Behind the nose wall of a small scout robot, one part must hold lens, camera board, two infrared lamps and a microphone in line with their openings; 50 a year. With zero on the lens axis at the wall's flat inner face (y left, z up), M2.5 screws come through the wall at y ±13.5, z -5.5, the 5 mm lamps, 8.6 mm long with 5.8x1 mm flanges, sit at y ±13.5, z 4, and the waterproof 6x2.7 mm microphone at y 22, its pins to the rear. The M12x0.5 lens is 16 mm long with a 14x4 mm head and focuses 4 mm behind its end on a sensor 0.8 mm proud of a 23x20 mm board with M2 screws at y ±9; the wall's openings are 14.5 mm wide for the lens and 5.1 mm for the lamps, the window is 1.5 mm ahead of the wall's face, lamp light must not reach the lens inside, and the robot shakes and must be tight to IP65.

Focus sets the depth. Sensor, back focus and lens add up to 0.8 + 4 + 16 = 20.8 mm, so with a block 20 mm deep the lens stands 0.8 mm into the wall's opening. It can screw 0.7 mm forward before it meets the window, and a head recess 4 mm deep allows 0.8 mm backward.

I mill the part from 6061-T6, which takes the fine lens thread cleanly, and anodise it black against reflections. Nothing clamps that thread, so the lens is focused and then locked with lacquer against the shaking. At least 4 mm of metal stands between each lamp's bore and the lens.

Only the middle 24 mm has the full depth, to carry the camera board. The sides are cut to 10 mm to save mass and to let the lamps' leads out. Behind the microphone the part steps down to 3.7 mm, so that its pins stand free for soldering.

Threads for the wall's screws are blind and 6 mm deep. A film of sealant between part and wall stops water that comes in along these screws or spreads from the microphone's opening. The microphone's bore leads on to the rear, so the microphone is glued in all round to shut the way past it. The lamps are glued in too, as nothing else keeps them from shaking out backward.

The part in CadQuery (millimetres):

```python
"""Camera mount. Z points forward from its back, X left and Y up (the brief's y and z); the wall's inner face is at Z = 20."""

import math
import cadquery as cq

RIGHT, LEFT = -1, 1
PITCH = {2: 0.4, 2.5: 0.45, 3: 0.5, 4: 0.7, 5: 0.8}  # ISO 261 coarse threads
CAMERA_HOLE = 14.5
LAMP_HOLE = 5.1
LAMP_FLANGE_D = 6
LAMP_SEAT = 13
LAMPS = [(side * 13.5, 4) for side in (RIGHT, LEFT)]
NOSE_SCREWS = [(side * 13.5, -5.5) for side in (RIGHT, LEFT)]
MIC = (22, 0)
MIC_H = 2.7
MIC_BORE = 6.1
MIC_LEADS = 4
MOUNT_Y, MOUNT_H, MOUNT_T, MOUNT_CORNER = (-18.5, 26.5), 20, 20, 3
MOUNT_BLOCK_Y, MOUNT_BLOCK = 12, 10  # only the block round the lens has the mount's whole depth
MOUNT_STEP_Y, MOUNT_STEP = 18, MOUNT_T - MIC_H - 1  # the microphone's pins stand free behind a step
LENS = (12, 0.5)
LENS_SEAT = 4
CAMERA_SCREW_Y = 9


def drill_point(d):
    return d / 2 / math.tan(math.radians(70))


def tap_drill_depth(d, depth):
    return depth + 2 * PITCH[d]


def blind_thread(d, depth):
    """A tapped hole that goes down from its mouth, with the tap drill's end."""
    core, floor = d - PITCH[d], -tap_drill_depth(d, depth)
    return (
        cq.Workplane("XZ")
        .polyline([(0, 0), (d / 2, 0), (d / 2, -depth), (core / 2, -depth), (core / 2, floor), (0, floor - drill_point(core))])
        .close()
        .revolve(360, (0, 0, 0), (0, 1, 0))
    )


CAMERA_THREAD, MOUNT_THREAD = 5, 6

mount_sides = (
    cq.Workplane("XY")
    .rarray(2 * MOUNT_BLOCK_Y + MOUNT_H, 1, 2, 1)
    .rect(MOUNT_H, 2 * MOUNT_H)
    .extrude(MOUNT_BLOCK)
)
mount_step = (
    cq.Workplane("XY")
    .box(MOUNT_H, 2 * MOUNT_H, MOUNT_STEP, centered=(False, True, False))
    .translate((MOUNT_STEP_Y, 0, 0))
)

mount = (
    cq.Workplane("XY")
    .box(MOUNT_Y[1] - MOUNT_Y[0], MOUNT_H, MOUNT_T, centered=(True, True, False))
    .edges("|Z")
    .fillet(MOUNT_CORNER)
    .translate((sum(MOUNT_Y) / 2, 0, 0))
    .cut(mount_sides)
    .cut(mount_step)
    .faces(">Z")
    .workplane(origin=(0, 0, MOUNT_T))
    .cboreHole(LENS[0], CAMERA_HOLE, LENS_SEAT)
    .pushPoints([MIC])
    .cboreHole(MIC_LEADS, MIC_BORE, MIC_H)
)
mount = mount.cut(cq.Workplane("XY").pushPoints(LAMPS).circle(LAMP_FLANGE_D / 2).extrude(LAMP_SEAT))
mount = mount.cut(cq.Workplane("XY").pushPoints(LAMPS).circle(LAMP_HOLE / 2).extrude(MOUNT_T))

for x, y in NOSE_SCREWS:
    mount = mount.cut(blind_thread(2.5, MOUNT_THREAD).translate((x, y, MOUNT_T)))
for side in (RIGHT, LEFT):
    camera_screw = blind_thread(2, CAMERA_THREAD).rotate((0, 0, 0), (1, 0, 0), 180)
    mount = mount.cut(camera_screw.translate((side * CAMERA_SCREW_Y, 0, 0)))

result = mount
```
